To tilt the cradle of a welding positioner from 45° back to 90° forward, with stops 3° beyond, a toothed part on the cradle's right cheek meshes with a 10-tooth, module 3 pinion, shifted +0.5, which must turn 15.4 times as far. In mm from the tilt axis (rearward, up), the pinion's axis is at (51.9, −242), and the cheek offers M10 threads at (±60, 12) and (±60, −85) and 10 mm dowels at (±60, −60) round a 40 mm trunnion; only 26 mm separates the cheek from the fixed upright, and the table's underside is 159 above the axis. It needs 1,000 N m, or 1,050 N m when driven against a stop, with open teeth in grinding dust, and 300 are made a year.

A ratio of 15.4 to the 10-tooth pinion means 154 teeth, a pitch radius of 231 mm. A full wheel of that size would cut through the table, so only the lower 150 degrees are kept: 135 of travel, 6 of overrun and 9 to keep the end teeth whole in mesh.

The blank is laser cut from C45 plate, ground flat and hobbed. The teeth carry 1,050 / 0.231 = 4.5 kN, and their flank pressure is estimated at 1,100 MPa, still to be tested. They are therefore induction hardened, and the body is left soft.

At 24 mm thick it leaves 2 mm to the upright. The M10 heads must not stand out, so they sit in counterbores 11 mm deep.

The dowels alone locate it. The 40.5 mm bore clears the trunnion, which would otherwise compete with them, and one dowel hole is 10.1 mm to take up the error in their spacing.

The model, in FreeCAD:

```python
"""Sector."""

import math

import FreeCAD as App
import Part
from FreeCAD import Vector

PZ = Vector(0, 0, 1)
SIDES = (-1, 1)  # left, right
CLEAR = {3: 3.4, 4: 4.5, 5: 5.5, 6: 6.6, 8: 9, 10: 11, 12: 13.5, 16: 17.5}  # ISO 273 medium
TRUNNION_D = 40
MODULE, BACKLASH = 3, 0.15
SECTOR_TEETH = 154
SECTOR_T, SECTOR_FROM, SECTOR_SPAN = 24, 185.5, 150
SECTOR_HUB, SECTOR_HUB_TOP = 80, 34
SECTOR_BORE = TRUNNION_D + 0.5  # clear of the trunnion: the dowels alone locate the sector
SECTOR_SCREWS = [(a * 60, b) for a in SIDES for b in (12, -85)]
SECTOR_SINK_D, SECTOR_SINK = 18, 11
SECTOR_DOWELS, SECTOR_DOWEL_HOLES = [(a * 60, -60) for a in SIDES], (10, 10.1)  # the second hole takes up the pitch's error


def polar(r, angle):
    return Vector(r * math.cos(math.radians(angle)), r * math.sin(math.radians(angle)), 0)


def toothed(z, teeth, shift=0.0, topping=0.0):
    """A 20 degree involute wheel with a gap on +x; shift and topping are in modules."""
    pitch, thinning = MODULE * teeth / 2, BACKLASH / 2 - shift * MODULE * math.tan(math.radians(20))
    base, root, tip, blend = pitch * math.cos(math.radians(20)), pitch + (shift - 1.25) * MODULE, pitch + (shift + 1 - topping) * MODULE, 0.38 * MODULE

    def involute(r):
        pressure = math.acos(min(base / r, 1))
        return math.degrees(math.tan(pressure) - pressure)

    def half_gap(r):
        return 90 / teeth + math.degrees(thinning / pitch) + involute(r) - involute(pitch)

    def trochoid(normal):
        """Where the hob's rounded tip cuts, by the angle of its normal."""
        sunk = pitch - root - blend
        across, down = math.cos(math.radians(normal)), math.sin(math.radians(normal))
        flat = math.pi * MODULE / 4 + thinning - sunk * math.tan(math.radians(20)) - blend / math.cos(math.radians(20))
        x, y = (sunk / down + blend) * across, pitch - sunk - blend * down
        return math.hypot(x, y), math.degrees(math.atan2(x, y) - (sunk * across / down - flat) / pitch)

    start = trochoid(20)
    arcs = [[trochoid(n) for n in normals] for normals in ([(90, 65, 40), (40, 27, 20)] if teeth < 40 else [(90, 50, 20)])]
    arcs.append([start] + [(r, half_gap(r)) for r in (0.6 * start[0] + 0.4 * tip, tip)])
    edges = []
    for k in range(teeth):
        gap, step = k * 360 / teeth, 360 / teeth
        # down one flank, along the root, up the other flank and over the tip
        edges += [Part.Arc(*[polar(r, gap - a) for r, a in reversed(arc)]).toShape() for arc in reversed(arcs)]
        edges.append(Part.Arc(*[polar(root, gap + s * arcs[0][0][1]) for s in (-1, 0, 1)]).toShape())
        edges += [Part.Arc(*[polar(r, gap + a) for r, a in arc]).toShape() for arc in arcs]
        edges.append(Part.Arc(*[polar(tip, gap + a) for a in (half_gap(tip), step / 2, step - half_gap(tip))]).toShape())
    face = Part.Face(Part.Wire(edges))
    face.translate(PZ * z)
    return face


def sector_fan():
    first, last, reach = SECTOR_FROM, SECTOR_FROM + SECTOR_SPAN, MODULE * SECTOR_TEETH
    inner = [Vector(s * SECTOR_HUB, s * SECTOR_HUB * math.tan(math.radians(a)), 0) for s, a in zip(SIDES, (first, last))]
    fan = [Vector(-SECTOR_HUB, SECTOR_HUB_TOP, 0), inner[0], polar(reach, first), polar(reach, (first + last) / 2),
           polar(reach, last), inner[1], Vector(SECTOR_HUB, SECTOR_HUB_TOP, 0)]
    solid = Part.Face(Part.makePolygon(fan + fan[:1])).extrude(PZ * SECTOR_T)
    middles = [c + PZ * (SECTOR_T / 2) for c in inner]
    corners = [e for e in solid.Edges if any(e.CenterOfMass.distanceToPoint(m) < 0.01 for m in middles)]
    return solid.makeFillet(4, corners)


sector = toothed(0, SECTOR_TEETH).extrude(PZ * SECTOR_T).common(sector_fan())

holes = [Part.makeCylinder(SECTOR_BORE / 2, SECTOR_T)]
for u, v in SECTOR_SCREWS:
    hole = Part.makeCylinder(CLEAR[10] / 2, SECTOR_T, Vector(u, v, 0))
    sink = Part.makeCylinder(SECTOR_SINK_D / 2, SECTOR_SINK, Vector(u, v, SECTOR_T - SECTOR_SINK))
    holes += [hole, sink]
for (u, v), d in zip(SECTOR_DOWELS, SECTOR_DOWEL_HOLES):
    holes.append(Part.makeCylinder(d / 2, SECTOR_T, Vector(u, v, 0)))
for hole in holes:
    sector = sector.cut(hole)

result = sector
Part.show(result)
```
